Please design the underbody of a small two-wheeled toy robot, 50,000 a year. It carries everything else. Millimetres from the floor under its middle, x rearward:

- Shell: rim at z 9, 59.7 × 62 outside, wall 1.4. Its screw bosses end at z 25 (−14.8, ±22.2) and z 42 (11.6, ±18.7).
- Gear case: screwed seats at z 11 (−25.8, ±5.6) and z 21 (4.4, ±9), a 1.9 hole midway between each pair; belly down to z 2.1 between the wheels.
- Circuit boards: z 36.2 (11.6, ±11.5) and z 48.5 (18.5, ±10.6).
- Wheels: 18 across, 3.4 wide, axis at x −11.5, middles at y ±17.
- Arms: 2.2 thick at y ±10, swinging down through the front edge.
- Two LR03 cells: crosswise at x 6.35 and 16.85, z 10.2, changed from below through a door. Door screw at (−1.6, 0).
- Cell contacts: steel plates 0.3 thick, 9.2 high from z 4.9, with a 0.3 barb on each side edge. Two terminals 6.8 wide at y −24, each with a tag 2.2 wide up through the roof; one bridge 17.3 wide at y 24.

It also gives the robot its third floor contact, near x 24. A hand loads the shell with 50 N over one wheel. No screw may show from above.

The base has many seats at different heights, all reached along z, so it is one ABS injection moulding that opens up and down without slides.

The floor is 1.2 mm thick and lies 3 mm up. A vault with 1.1 mm walls covers the cells and also carries the rear towers and the boards' posts. Screws for the shell enter from below through wells in the towers; the rear wells open into the cell bay, so the cells hide them. If one tower took all 50 N, its ring of 5.8 by 3.7 mm would see 3.2 MPa.

Ribs tie the tall board posts to each other and to the towers. A peg between each pair of gear-case posts locates the case, so the screws needn't. One opening clears both wheels and the case's belly, and notches clear the arms.

A lip 1.5 mm high centres the shell with 0.15 mm of play. The floor contact is a moulded skid, 8.4 mm wide where it leaves the floor, with a rounded foot.

The model, in build123d:

```python
"""Base."""

import math
from build123d import *

DRAFT = 0.5
LEAD_IN = 0.3
SIDES = (1, -1)
UP, DOWN = (Align.CENTER, Align.CENTER, Align.MIN), (Align.CENTER, Align.CENTER, Align.MAX)
SCREW_L = 5
PILOT_D = 1.35
CLEAR_D = 1.9
BOSS_D = 3.6
WELL_D, TOWER_D, SEAT_T = 3.7, 5.8, 1.2
SEAM_Z = 9
SHELL_ROWS = [
    (SEAM_Z, -30.0, 29.7, 31.0, 14.5, 11.0),
    (23, -28.4, 29.3, 30.2, 14.0, 10.7),
    (37, -23.1, 28.6, 27.7, 12.5, 9.8),
    (51, -15.0, 27.1, 22.9, 10.3, 8.8),
    (65, -7.5, 24.6, 15.4, 8.0, 8.0),
]
FRONT_BOW, REAR_BOW, SIDE_BOW, WIDEST_X = 80, 130, 100, 6
SHELL_WALL = 1.4
SLOT_W = 3.6
REVEAL_H, REVEAL_DEPTH = 0.5, 0.35
FLOOR_Z, STEP_Z, STEP_IN, BAND_EDGE, STEP_EDGE = 3, 5.8, 3.1, 2.9, 1.6
BASE_WALL, LIP_T, LIP_H, NOTCH_END = 1.2, 1, 1.5, -24.6
FRONT_TOWERS, FRONT_TOWER_Z = [(-14.8, s * 22.2) for s in SIDES], 25
SKID_X, SKID_L, SKID_W = 23.9, 2.2, 9
BAY_X = 11.6
CELL_PITCH = 10.5
CELL_Z = 10.2
BAY_R = 5.4
BAY_WALL = 1.1
BAY_HALF, BAY_END, CONTACT_SLOT, CONTACT_WINDOW = 23, 24.05, 0.45, 4.8
CELL_XS = (BAY_X - CELL_PITCH / 2, BAY_X + CELL_PITCH / 2)
BAY_W, ROOF_Z = CELL_PITCH + 2 * BAY_R, CELL_Z + BAY_R + BAY_WALL
REAR_TOWERS, REAR_TOWER_Z = [(BAY_X, s * 18.7) for s in SIDES], 42
DOOR_T = 1.8
DOOR_PLAY = 0.2
DOOR_SCREW = (-1.6, 0)
DOOR_TAB_R = 2.6
TONGUE_Y = 14
TONGUE_W = 5
RETAINER_D = 4
RETAINER_T = 0.5
INSERT_Z, INSERT_L, INSERT_D, INSERT_HOLE = 9.3, 3, 3, 2.75
CONTACT_W = 6.8
CONTACT_BARB = 0.3
CONTACT_BITE = 0.15
CONTACT_Z = 4.9
CONTACT_H = 9.2
TAG_W = 2.2
WHEEL_X, WHEEL_R, WHEEL_Y, WHEEL_W = -11.5, 9, 17, 3.4
BELLY_R = 6.75
CASE_EARS = [(-25.8, 5.6, 11), (4.4, 9, 21)]
EAR_T = 1.6
ARM_Y = 10
POST_TIP = 5.5
MAIN_Z = 36.2
MAIN_SCREWS = [(BAY_X, s * 11.5) for s in SIDES]
TOP_Z = 48.5
TOP_SCREWS = [(18.5, s * 10.6) for s in SIDES]


def tan(angle):
    return math.tan(math.radians(angle))


def level(z):
    return Plane.XY.offset(z)


def pins(places, d, root, tip, draft=DRAFT):
    """Bosses or cored holes along z, d across at the tip and growing toward the root; up to 3 long they are straight."""
    length, way = abs(tip - root), math.copysign(1, tip - root)
    planes = [Plane((*tuple(p)[:2], root), z_dir=(0, 0, way)) for p in places]
    if length <= 3 or not draft:
        return [Solid.make_cylinder(d / 2, length, plane) for plane in planes]
    return [Solid.make_cone(d / 2 + length * tan(draft), d / 2, length, plane) for plane in planes]


def holes(places, d, mouth, floor, draft=DRAFT, lead_in=LEAD_IN):
    """Cored holes with a lead-in at the mouth."""
    way = math.copysign(1, floor - mouth)
    cones = [Solid.make_cone(d / 2 + lead_in, d / 2 - 0.1, lead_in + 0.1, Plane((*tuple(p)[:2], mouth), z_dir=(0, 0, way))) for p in places]
    return pins(places, d, mouth, floor, draft) + cones


def slab(x0, x1, y0, y1, root, tip, draft=DRAFT):
    """A rib or pocket along z, at size at its root and drafted toward its tip."""
    lean = abs(tip - root) * tan(draft)
    (x0, x1), (y0, y1) = sorted((x0, x1)), sorted((y0, y1))
    ends = [Wire.make_polygon([(x0 + k, y0 + k, z), (x1 - k, y0 + k, z), (x1 - k, y1 - k, z), (x0 + k, y1 - k, z)]) for k, z in ((0, root), (lean, tip))]
    return Solid.make_loft(ends, ruled=True)


def tie(a, b, root, tip):
    """A rib along z that ties two posts together."""
    span = Vector(b) - Vector(a)
    return slab(0, span.length, -0.7, 0.7, root, tip).moved(Location((*a, 0), math.degrees(math.atan2(span.Y, span.X))))


def plan(row, inset=0.0, widen=(1, 1, 1)):
    """A level section of the body: four bowed sides and four round corners."""
    _, front, rear, half, front_r, rear_r = row
    front, rear, half = front + inset * widen[0], rear - inset * widen[1], half - inset * widen[2]
    side_r = SIDE_BOW - inset
    side = Vector(WIDEST_X, half - side_r)
    corners = []
    for end, bow, r, way in ((front, FRONT_BOW - inset, front_r - inset, 1), (rear, REAR_BOW - inset, rear_r - inset, -1)):
        centre = Vector(end + way * bow, 0)
        span, along = (side - centre).length, (side - centre).normalized()
        foot = ((bow - r) ** 2 - (side_r - r) ** 2 + span**2) / (2 * span)
        corner = centre + along * foot + Vector(along.Y, -along.X) * way * math.sqrt((bow - r) ** 2 - foot**2)
        a, b = (corner - centre).normalized(), (corner - side).normalized()
        corners.append([corner + d * r for d in (a, (a + b).normalized(), b)])
    flank = side + ((corners[0][2] + corners[1][2]) / 2 - side).normalized() * side_r
    right = [*corners[0], flank, *corners[1][::-1]]
    left = [Vector(p.X, -p.Y) for p in right]
    ring = [right[0], Vector(front, 0), *left, Vector(rear, 0), *right[::-1]]
    return Face(Wire([Edge.make_three_point_arc(*ring[k : k + 3]) for k in range(0, 16, 2)]))


def base_plan(inset, z):
    return plan(SHELL_ROWS[0], inset).moved(Pos(0, 0, z))


def bay_body(grow, half, foot=FLOOR_Z + DOOR_T):
    """The vault over the two cells, open downward."""
    r = BAY_R + grow
    with BuildPart() as bay:
        with BuildSketch(Plane.XZ) as section:
            with Locations((BAY_X, foot)):
                Trapezoid(CELL_PITCH + 2 * r + 0.18, CELL_Z + r - foot, 89, align=(Align.CENTER, Align.MIN))
            fillet(section.vertices().group_by(Axis.Y)[-1], r - 0.2)
        extrude(amount=half + 1, both=True)
        add(slab(-10, 40, -half - 0.1, half + 0.1, FLOOR_Z, ROOF_Z + 1), mode=Mode.INTERSECT)
    return bay.part


def door_plan(grow):
    """The door's recess, with the tab for its screw in the middle of the front edge."""
    tab_r = DOOR_TAB_R + DOOR_PLAY + grow
    with BuildSketch() as door:
        with Locations((BAY_X, 0)):
            Rectangle(BAY_W + 0.3 + 2 * grow, 2 * (BAY_END + 0.15 + grow))
        chamfer(door.vertices(), 0.6)
        with Locations(DOOR_SCREW):
            Circle(tab_r)
            Rectangle(6, 2 * tab_r, align=(Align.MIN, Align.CENTER))
        fillet([v for v in door.vertices() if v.X > DOOR_SCREW[0] + 1 and abs(v.Y) < tab_r + 1], 1 - grow)
    return door.sketch


def contact_slots():
    """T-slots at the bay's ends, two for the terminals and one for the bridge: lips hold the plates' edges, and barbs bite into the sides.
    The plates' dimples lie 0.5 deep: a cell's plus pip, 0.8 high at least, reaches them, and the flat end of a reversed cell doesn't."""
    seat, top, grip = FLOOR_Z + DOOR_T, CONTACT_Z + CONTACT_H + 0.1, CONTACT_W / 2 + CONTACT_BARB - CONTACT_BITE
    slots = []
    for x0, x1, s in [(x, x, -1) for x in CELL_XS] + [(*CELL_XS, 1)]:
        slots.append(slab(x0 - grip, x1 + grip, s * (BAY_END - CONTACT_SLOT), s * (BAY_END + 0.08), seat, top))
        slots.append(slab(x0 - CONTACT_WINDOW / 2, x1 + CONTACT_WINDOW / 2, s * (BAY_HALF - 1), s * (BAY_END + 0.08), seat, top))
    return slots


def tag_windows():
    """Slots in the bay's roof, which steady the terminals by their tags."""
    half, vault = TAG_W / 2 + 0.25, CELL_Z + BAY_R
    slots = []
    for x in CELL_XS:
        channel = slab(x - half, x + half, 1 - BAY_HALF, -BAY_END - 0.05, CELL_Z + 2, ROOF_Z + 0.1)
        slots.append(channel - slab(x - 2, x + 2, 2 - BAY_HALF, CONTACT_SLOT - BAY_END, ROOF_Z + 1, vault))
    return slots


def tongue_windows():
    """Gaps in the bay's rear wall, over the ledges that carry the door's tongues."""
    edge = BAY_X + BAY_W / 2
    return [slab(edge - 0.3, edge + 2, s * (TONGUE_Y - TONGUE_W / 2 - 0.4), s * (TONGUE_Y + TONGUE_W / 2 + 0.4), ROOF_Z, FLOOR_Z + DOOR_T) for s in SIDES]


def arm_notches():
    return [slab(-35, NOTCH_END + 0.1, s * (ARM_Y - SLOT_W / 2 - 0.07), s * (ARM_Y + SLOT_W / 2 + 0.07), FLOOR_Z - 1, SEAM_Z + LIP_H + 1) for s in SIDES]


def tower_wells():
    """The shell's screws lie deep in the towers; the rear ones are reached through the cell bay. The boards' posts are cored likewise."""
    wells = pins(FRONT_TOWERS, WELL_D, FLOOR_Z, FRONT_TOWER_Z - SEAT_T) + pins(REAR_TOWERS, WELL_D, ROOF_Z - 2, REAR_TOWER_Z - SEAT_T)
    for places, z in ((MAIN_SCREWS, MAIN_Z), (TOP_SCREWS, TOP_Z)):
        wells += pins(places, WELL_D - 0.7, ROOF_Z - 3, z - POST_TIP - SEAT_T)
    return wells


def door_recess():
    with BuildPart() as recess:
        extrude(door_plan(0).moved(Pos(0, 0, FLOOR_Z)), DOOR_T, taper=1)
        # Room for the washer that keeps the screw in the door
        with BuildSketch(level(FLOOR_Z + DOOR_T)):
            with Locations(DOOR_SCREW):
                Circle(RETAINER_D / 2 + 0.2)
                Rectangle(4, RETAINER_D - 1, align=(Align.MIN, Align.CENTER))
        extrude(amount=RETAINER_T + 0.15)
    return recess.part


floor, lip_in = FLOOR_Z + BASE_WALL, SHELL_WALL + 0.15
with BuildPart() as base:
    extrude(base_plan(0, STEP_Z), SEAM_Z - STEP_Z)
    fillet(base.edges().group_by(Axis.Z)[0], BAND_EDGE)
    extrude(base_plan(STEP_IN, FLOOR_Z), STEP_Z - FLOOR_Z + 0.5)
    fillet(base.edges().group_by(Axis.Z)[0], STEP_EDGE)
    # A reveal marks the seam.
    with BuildSketch(level(SEAM_Z)):
        Rectangle(100, 100)
        add(base_plan(REVEAL_DEPTH, 0), mode=Mode.SUBTRACT)
    extrude(amount=-REVEAL_H, mode=Mode.SUBTRACT)
    # The lip inside the shell, and the room
    extrude(base_plan(lip_in, SEAM_Z), LIP_H, taper=3)
    extrude(base_plan(lip_in + LIP_T, SEAM_Z + LIP_H), STEP_Z + BASE_WALL - SEAM_Z - LIP_H, taper=1, mode=Mode.SUBTRACT)
    extrude(base_plan(STEP_IN + BASE_WALL, floor), 3, mode=Mode.SUBTRACT)
    # Notches for the arms, between cheeks
    for s in SIDES:
        with BuildSketch(level(floor)):
            with Locations((NOTCH_END, s * ARM_Y)):
                Rectangle(10, SLOT_W + 2, align=(Align.MAX, Align.CENTER))
            add(base_plan(STEP_IN + BASE_WALL / 2, 0), mode=Mode.INTERSECT)
        extrude(amount=STEP_Z + BASE_WALL - floor)
    add(arm_notches(), mode=Mode.SUBTRACT)
    # Cell bay, boss for the door's screw, towers for the shell and posts for the boards
    add(bay_body(BAY_WALL, BAY_END + BAY_WALL, floor) & Solid.extrude(base_plan(STEP_IN + 0.3, FLOOR_Z), (0, 0, ROOF_Z)))
    with Locations((*DOOR_SCREW, floor)):
        Cone(DOOR_TAB_R + DOOR_PLAY + 0.9, INSERT_D / 2 + 1, INSERT_Z - floor, align=UP)
    add(slab(DOOR_SCREW[0], CELL_XS[0] - BAY_R, -DOOR_TAB_R - 1.6, DOOR_TAB_R + 1.6, floor, FLOOR_Z + DOOR_T + BASE_WALL))
    add(pins(FRONT_TOWERS, TOWER_D, floor, FRONT_TOWER_Z))
    add(pins(REAR_TOWERS, TOWER_D, ROOF_Z - 0.5, REAR_TOWER_Z))
    for places, z in ((MAIN_SCREWS, MAIN_Z), (TOP_SCREWS, TOP_Z)):
        add(pins(places, TOWER_D - 0.6, ROOF_Z - 2, z - POST_TIP) + pins(places, BOSS_D, z - POST_TIP, z))
    for tower, main, top in zip(REAR_TOWERS, MAIN_SCREWS, TOP_SCREWS):
        add([tie(main, tower, ROOF_Z - 0.5, MAIN_Z - 0.5), tie(main, top, ROOF_Z - 0.5, MAIN_Z - 0.5)])
    for places, z in ((MAIN_SCREWS, MAIN_Z), (TOP_SCREWS, TOP_Z)):
        add(holes(places, PILOT_D - 0.05, z, z - POST_TIP + 0.2), mode=Mode.SUBTRACT)
    # The gear case stands on four posts, which take the tilt of a load on one wheel; a peg between each pair locates it
    outside, rim_x = slab(-40, SHELL_ROWS[0][1] + STEP_IN + 0.8, -20, 20, 0, STEP_Z + 0.5, 0), SHELL_ROWS[0][1] + lip_in + LIP_T / 2
    for (x, y, z), root in zip(CASE_EARS, (floor, ROOF_Z - 2)):
        posts, peg = [(x, s * y) for s in SIDES], pins([(x, 0)], CLEAR_D - 0.1, root, z + EAR_T, 0)[0]
        peg = peg.chamfer(LEAD_IN, None, peg.edges().group_by(Axis.Z)[-1])
        ribs = [tie((rim_x, k * y), (x, k * y), root, SEAM_Z + LIP_H - 0.2) for k in (-1, 0, 1)] if x < WHEEL_X else [tie(*posts, root, z - 0.5)]
        add([part - outside for part in (*pins(posts, BOSS_D - 0.1, root, z), *ribs, peg)])
        add(holes(posts, PILOT_D - 0.05, z, z - SCREW_L + EAR_T - 1), mode=Mode.SUBTRACT)
    add(bay_body(0, BAY_HALF), mode=Mode.SUBTRACT)
    add(door_recess(), mode=Mode.SUBTRACT)
    add(contact_slots() + tag_windows() + tongue_windows(), mode=Mode.SUBTRACT)
    # A lip between the cells takes the bridge's top edge
    add(slab(BAY_X - 1, BAY_X + 1, BAY_END - CONTACT_SLOT - 1.2, BAY_END - CONTACT_SLOT, CELL_Z + BAY_R + 0.1, CONTACT_Z + CONTACT_H - 0.7))
    add(tower_wells(), mode=Mode.SUBTRACT)
    for places, z in ((FRONT_TOWERS, FRONT_TOWER_Z), (REAR_TOWERS, REAR_TOWER_Z)):
        add(pins(places, CLEAR_D, z, z - 2), mode=Mode.SUBTRACT)
    # Seat of the M2 heat-set insert, which the door's screw draws against its floor
    with Locations((*DOOR_SCREW, INSERT_Z)):
        Cone(INSERT_HOLE / 2, INSERT_HOLE / 2 + 0.025, INSERT_L, align=DOWN, mode=Mode.SUBTRACT)
    add(pins([DOOR_SCREW], 2.2, FLOOR_Z + DOOR_T, INSERT_Z - INSERT_L), mode=Mode.SUBTRACT)
    # One opening for the wheels and the belly of the gear case
    with BuildSketch(level(FLOOR_Z)):
        with Locations((WHEEL_X, 0)):
            Rectangle(2 * BELLY_R - 2.5, 2 * WHEEL_Y)
            with Locations(*[(0, s * WHEEL_Y) for s in SIDES]):
                RectangleRounded(2 * WHEEL_R - 1.6, WHEEL_W + 1.2, 0.8)
            Rectangle(WHEEL_R - 0.8, 2 * WHEEL_Y, align=(Align.MAX, Align.CENTER))
    extrude(amount=BASE_WALL, mode=Mode.SUBTRACT)
    # The skid under the tail
    r = SKID_L / 2
    with BuildSketch(Plane.XZ):
        with BuildLine():
            Polyline((SKID_X - r, r), (SKID_X - r - 0.1, floor), (SKID_X + r + 0.1, floor), (SKID_X + r, r))
            ThreePointArc((SKID_X + r, r), (SKID_X, 0), (SKID_X - r, r))
        make_face()
    skid = extrude(amount=SKID_W / 2, both=True, mode=Mode.PRIVATE)
    add(skid & slab(0, 40, -SKID_W / 2, SKID_W / 2, floor, -1, 15))

result = base.part
```
